This part joins the faceplate of a submersible rotary table to its motor shaft and closes the dry side in the middle. Lengths run back from its front face. An insulating cup, 56 mm in the bore and 6 mm deep, fits over the front; eight M5 screws on 38 mm clamp faceplate and cup to it with 20 kN, and two 6 mm ceramic dowels on 46 mm, at 22.5 and 157.5 degrees, reach 12 mm in. A seal sleeve, 60 x 70 x 26 mm, sits from 9 to 35 mm and needs a static seal below it. The main bearing's inner ring, 60 mm bore and 13 wide, starts at 41 mm and may be touched up to 68 mm across.

Behind it comes the motor shaft, with a 28 mm spigot 6 mm long, eight M5 screws on 44 mm and, at 22.5 degrees on the same circle, a 5 mm steel dowel that is pressed 5.7 mm into this part and clocks the shaft. It passes 33.8 N m, and the work tilts it with 26.5 N m. Yearly need: 200.

Bath water reaches the front end, so the spindle is stainless 420, turned from bar that is sold quenched and tempered. Its seats and the bearing's shoulder are ground in one holding, because they decide how true the face runs.

A solid web 20.7 mm thick stays between front and rear hollows, so no water path runs through the middle. A 68 mm collar, 6 mm wide, stops the seal sleeve on one side and the bearing on the other. The sleeve's seat is 60.06 mm for a press fit, with an O-ring groove 1.5 mm deep.

The rear end stops 0.3 mm short of the bearing ring's face, so the motor shaft clamps that ring and not the spindle. The 28 mm socket centres the shaft and runs on to 32 mm deep, which saves about 0.12 kg. The front dowel holes are 6.03 mm, for bonding: a press fit could crack ceramic.

The part in build123d (millimetres):

```python
"""Spindle."""

from math import cos, radians, sin
from build123d import *

FRONT = (0, -1, 0)
REAR = (0, 1, 0)
UNDER = (Align.CENTER, Align.CENTER, Align.MAX)
LEAD_IN = 0.5
CLAMP_GAP = 0.3  # lets a flange bear on its bearing ring, which may be 0.075 narrow
PITCH = {2.5: 0.45, 3: 0.5, 4: 0.7, 5: 0.8, 6: 1, 8: 1.25}  # ISO 261 coarse
TAP_DRILL = {2.5: 2.05, 3: 2.5, 4: 3.3, 5: 4.2, 6: 5, 8: 6.8}
THREAD = {2.5: 6, 3: 8, 4: 9, 5: 10, 6: 12, 8: 19}  # usual depth of a blind thread
RUN_OUT = 3  # pitches drilled past a blind thread
GROOVE = {1.5: (2.1, 1.15), 2: (2.8, 1.5), 2.5: (3.4, 1.9)}  # ISO 3601 grooves by cord: width, depth


def circle_of(count, pcd, y, first=0):
    """Evenly spaced points round the axis."""
    angles = [radians(first + 360 * k / count) for k in range(count)]
    return [(pcd / 2 * cos(a), y, pcd / 2 * sin(a)) for a in angles]


def stepped(start, *steps, bore=False, edge=LEAD_IN):
    """The (radius, y) outline of diameters that each end at a y, with a lead-in on every proud corner."""
    way, points = (1 if bore else -1), []
    for k, (d, end) in enumerate(steps):
        r = d / 2
        before, after = (steps[j][0] / 2 if 0 <= j < len(steps) else r + way * 2 for j in (k - 1, k + 1))
        first, last = (min(edge, max(way * (other - r), 0)) * bool(d) for other in (before, after))
        points += [(r + way * first, start), (r, start + first), (r, end - last), (r + way * last, end)]
        start = end
    return list(dict.fromkeys(points))


MAIN_BORE = 60
MAIN_W = 13
MAIN_INNER_LAND = 68
SMALL_CORD = 2
MAIN_Y = 31
DOWEL_D = 5
DOWEL_DEPTH = 7
DOWEL_GRIP = 0.025
HALF_STEP = 22.5  # between the holes of a circle of eight
PLATE_PROUD = 30
PLATE_SEAT = 16
PLATE_PCD = 38
PLATE_SCREWS = circle_of(8, PLATE_PCD, 0)
CUP_BORE = 56
CUP_FLOOR = 4
NOSE_HOLLOW_D, NOSE_HOLLOW = 26, 1  # in spindle and faceplate: the cup is clamped on the ring round it, at a mean radius of 21
PIN_D, PIN_L, PIN_PCD, PIN_PROUD, PIN_ANGLES = 6, 20, 46, 4, (HALF_STEP, 180 - HALF_STEP)  # m6, bonded into the spindle
PIN_BOND = 0.03
PIN_PLACES = [(x, z) for angle in PIN_ANGLES for x, _, z in circle_of(1, PIN_PCD, 0, angle)]
PIN_DEPTH = PIN_L - PIN_PROUD - CUP_FLOOR + 1
CUP_Y = PLATE_SEAT - PLATE_PROUD
SPINDLE_Y = CUP_Y + CUP_FLOOR
SPINDLE_L = MAIN_Y + MAIN_W - CLAMP_GAP - SPINDLE_Y
NOSE_L = 8
COLLAR_W = 6
SLEEVE_GRIP = 0.06
SLEEVE_RING_Y = 15
COLLAR_END = MAIN_Y - SPINDLE_Y
SOCKET_D, SOCKET_DEPTH, JOINT_PCD, SPINDLE_THREAD = 28, 32, 44, 14
SPINDLE_OUTSIDE = stepped(0, (CUP_BORE, NOSE_L), (MAIN_BORE + SLEEVE_GRIP, COLLAR_END - COLLAR_W), (MAIN_INNER_LAND, COLLAR_END), (MAIN_BORE, SPINDLE_L))
SPINDLE_INSIDE = stepped(0, (0, SPINDLE_L - SOCKET_DEPTH), (SOCKET_D, SPINDLE_L), bore=True)


def at(points, way):
    """Places on a face that looks that way."""
    return Locations(*[Plane(p, z_dir=way).location for p in points])


def section(outside, inside=None):
    """Half the section of a round piece."""
    inside = inside or [(0, outside[0][1]), (0, outside[-1][1])]
    with BuildSketch(mode=Mode.PRIVATE) as half:
        Polygon(*outside, *reversed(inside), align=None)
    return half.sketch


def ring(bore, d, start, end):
    return section([(d / 2, start), (d / 2, end)], [(bore / 2, start), (bore / 2, end)])


def sunk(d, depth):
    Cylinder(d / 2, depth, align=UNDER, mode=Mode.SUBTRACT)


def tapped(size, depth=None):
    """A blind thread with its drilled run-out."""
    depth = depth or THREAD[size]
    sunk(size, depth)
    sunk(TAP_DRILL[size], depth + RUN_OUT * PITCH[size])


width, depth = GROOVE[SMALL_CORD]
with BuildPart() as spindle:
    revolve(section(SPINDLE_OUTSIDE, SPINDLE_INSIDE), Axis.Y)
    revolve(ring(MAIN_BORE - 2 * depth, MAIN_INNER_LAND, SLEEVE_RING_Y - width / 2, SLEEVE_RING_Y + width / 2), Axis.Y, mode=Mode.SUBTRACT)
    with at(PLATE_SCREWS, FRONT):
        tapped(5, SPINDLE_THREAD)
    with at([(0, 0, 0)], FRONT):
        sunk(NOSE_HOLLOW_D, NOSE_HOLLOW)
    with at([(x, 0, z) for x, z in PIN_PLACES], FRONT):
        sunk(PIN_D + PIN_BOND, PIN_DEPTH)
    with at(circle_of(8, JOINT_PCD, SPINDLE_L), REAR):
        tapped(5, SPINDLE_THREAD)
    with at(circle_of(1, JOINT_PCD, SPINDLE_L, HALF_STEP), REAR):
        sunk(DOWEL_D - DOWEL_GRIP, DOWEL_DEPTH)

result = spindle.part
```
